On top of a rotary evaporator's condenser a glass elbow sits in a ground taper joint. Vacuum holds it there, but before pumping a tug on its hose could lift it out. A clip is to keep the two together.

Datum: the socket's mouth, on the joint's upright axis.

- Socket: a rounded lip, 38.6 mm across, reaches from the mouth down to z = -4; from z = -4.5 the neck below is 33.6 mm across.
- Elbow: a collar, 32 mm across, has its top at z = 5.5. From there to z = 11 its neck is 26 mm across.
- The clip goes on and off from the side by hand, many times, and must not scratch or wedge the glass.
- Acetone, ethanol and water splash it.
- It should be easy to see whether it is fitted.
- We make 3,000 instruments a year, with one clip each.

Two open rings, one above the other, grip the joint: the upper one lies on the elbow's collar, the lower one under the socket's lip. They are 3 mm thick and 10 mm apart, which leaves a few tenths of a millimetre of play, so the clip holds the taper without straining it.

The rings' mouths are 24.8 and 32.4 mm wide, about 0.6 mm less per side than the necks behind them, so they snap home. The mouths flare to 35 mm to guide the clip on.

A web at the back joins the rings, 0.7 mm clear of the lip. Two 3 mm posts at the mouth tie them together so that they open as one. The posts must spring out 1.8 mm each to pass the lip. Taken as an even ring, that strains the plastic by 1.8 x 10.3 / (4.7 x 18²) = 1.2%.

Acetal springs back from that, is softer than glass and stands the solvents. It is moulded, in red so that it shows.

The part in OpenSCAD (millimetres):

```openscad
// Joint clip. Two open rings, which catch over the elbow's collar and under the socket's lip; flat faces.
// Heights count from the bench, with the instrument's lift down: the socket's mouth, the brief's z = 0, is at TOP_Z.

$fn = 180;

eps = 0.01;
TOP_Z = 696;

CLIP_RINGS = [[TOP_Z + 5.5, 13.2, 12.4], [TOP_Z - 7.5, 17, 16.2]];  // underside, inner radius, half the mouth
ring_height = 3;


module oblong(x, y, w, h, r = 0) {
    translate([x, y])
        offset(r = r)
            square([w - 2 * r, h - 2 * r], center = true);
}


module clip_opening(r, mouth) {
    circle(r);
    polygon([
        [0, mouth], [-9, mouth], [-19, 17.5], [-25, 17.5],
        [-25, -17.5], [-19, -17.5], [-9, -mouth], [0, -mouth]
    ]);
}


module clip_ring(r, mouth) {
    linear_extrude(ring_height)
        difference() {
            union() {
                circle(23.5);
                oblong(-12, 0, 24, 42, 1);
            }
            clip_opening(r, mouth);
        }
}


module clip_posts() {
    z0 = CLIP_RINGS[1][0] + ring_height;
    z1 = CLIP_RINGS[0][0];

    translate([0, 0, z0 - eps])
        linear_extrude(z1 - z0 + 2 * eps) {
            oblong(21.4, 0, 2.8, 10);
            oblong(-21, 19, 3, 3);
            oblong(-21, -19, 3, 3);
        }
}


module clip() {
    for (ring = CLIP_RINGS)
        translate([0, 0, ring[0]])
            clip_ring(ring[1], ring[2]);
    clip_posts();
}


clip();
```
